- Presses a potentiometer's rotor rearward with about 5 N, so that it stays seated and friction keeps its setting.
- Datum: the shaft axis. The spring surrounds a 6.2 mm journal.
- It works between the rotor's flange (3.9 mm radius, turning) and the fixed frame's flat face, 0.45 mm apart.
- The rotor also rubs on its rear seat at 1.65 mm mean radius. Total turning torque wanted: 3 to 20 mN·m, at friction coefficients of 0.12 to 0.3.
- A pull on the shaft may lift the rotor 0.3 mm at most, and the spring must recover.
- In assembly the frame slides over it, and a tongue on the frame passes 4.2 mm from the axis.
- Greased, indoors, 15,000 cycles, 2,000,000 a year.

With only 0.45 mm of room, a coil spring is out. A flat ring with a single bow fits, stamped from 0.25 mm stainless 301 spring strip.

The hole is 6.4 mm, free on the 6.2 mm journal. The outside is 8.0 mm, which covers the flange and passes the frame's tongue with 0.2 mm to spare when centred.

The ring is formed with more bow than it has in place, and closing the frame springs it 0.22 mm for about 5 N, an estimate to be tested. It rubs at about 3.55 mm radius. With the rear seat the torque is 5 N x (3.55 + 1.65) mm x 0.12 to 0.3 = 3.1 to 7.8 mN·m. The low end has almost no margin, so the grease's drag is needed.

A hard pull flattens the ring after 0.45 - 0.25 = 0.20 mm and then bears on solid metal. The bow is an even curve, so the bending is spread when it lies flat. The stress is still high. In place the bow rises 0.20 mm at a radius of 39.3 mm; free, it rises 0.42 mm, at about 39.3 x 0.20 / 0.42 = 18.7 mm. Flattening that takes 193,000 MPa x 0.25 / (2 x 18.7) = 1,290 MPa, and full-hard 301 yields at about 965 MPa, so a first hard pull would leave the ring lower and weaker. Each ring is therefore formed higher and pressed flat once in making, and must then stand 0.45 + 0.22 = 0.67 mm high when free.

The part in CadQuery (millimetres):

```python
"""Spring washer, drawn as it sits, sprung to 0.45 mm; free, it stands 0.67 mm high. The rotor's flange is at z = 0."""

from math import cos, radians, sin, tan
import cadquery as cq

WASHER_D, WASHER_HOLE, WASHER_T, WASHER_ROOM = 8.0, 6.4, 0.25, 0.45
BOW = 10
BOW_DEPTH = WASHER_D / 2 * tan(radians(BOW / 2))
BOW_R = (BOW_DEPTH - WASHER_ROOM + WASHER_T) / (1 / cos(radians(BOW / 2)) - 1) - WASHER_T / 2
BOW_Z = WASHER_ROOM - WASHER_T / 2

# Half the strip's thickness, square to its sloping ends
END_Y = WASHER_T / 2 * sin(radians(BOW / 2))
END_Z = WASHER_T / 2 * cos(radians(BOW / 2))


def bend_end(radius):
    """Point where the bend of this radius runs into the straight end."""
    return radius * sin(radians(BOW / 2)), BOW_R + WASHER_T - radius * cos(radians(BOW / 2))


top_y, top_z = bend_end(BOW_R)
bottom_y, bottom_z = bend_end(BOW_R + WASHER_T)

# Section of the bent strip
strip = (
    cq.Workplane("YZ")
    .moveTo(-WASHER_D / 2 - END_Y, BOW_Z - END_Z)
    .lineTo(-bottom_y, bottom_z)
    .threePointArc((0, 0), (bottom_y, bottom_z))
    .lineTo(WASHER_D / 2 + END_Y, BOW_Z - END_Z)
    .lineTo(WASHER_D / 2 - END_Y, BOW_Z + END_Z)
    .lineTo(top_y, top_z)
    .threePointArc((0, WASHER_T), (-top_y, top_z))
    .lineTo(-WASHER_D / 2 + END_Y, BOW_Z + END_Z)
    .close()
    .extrude(WASHER_D, both=True)
)

ring = (
    cq.Workplane("XY")
    .circle(WASHER_D / 2)
    .circle(WASHER_HOLE / 2)
    .extrude(WASHER_D / 2, both=True)
)

result = strip.intersect(ring)
```
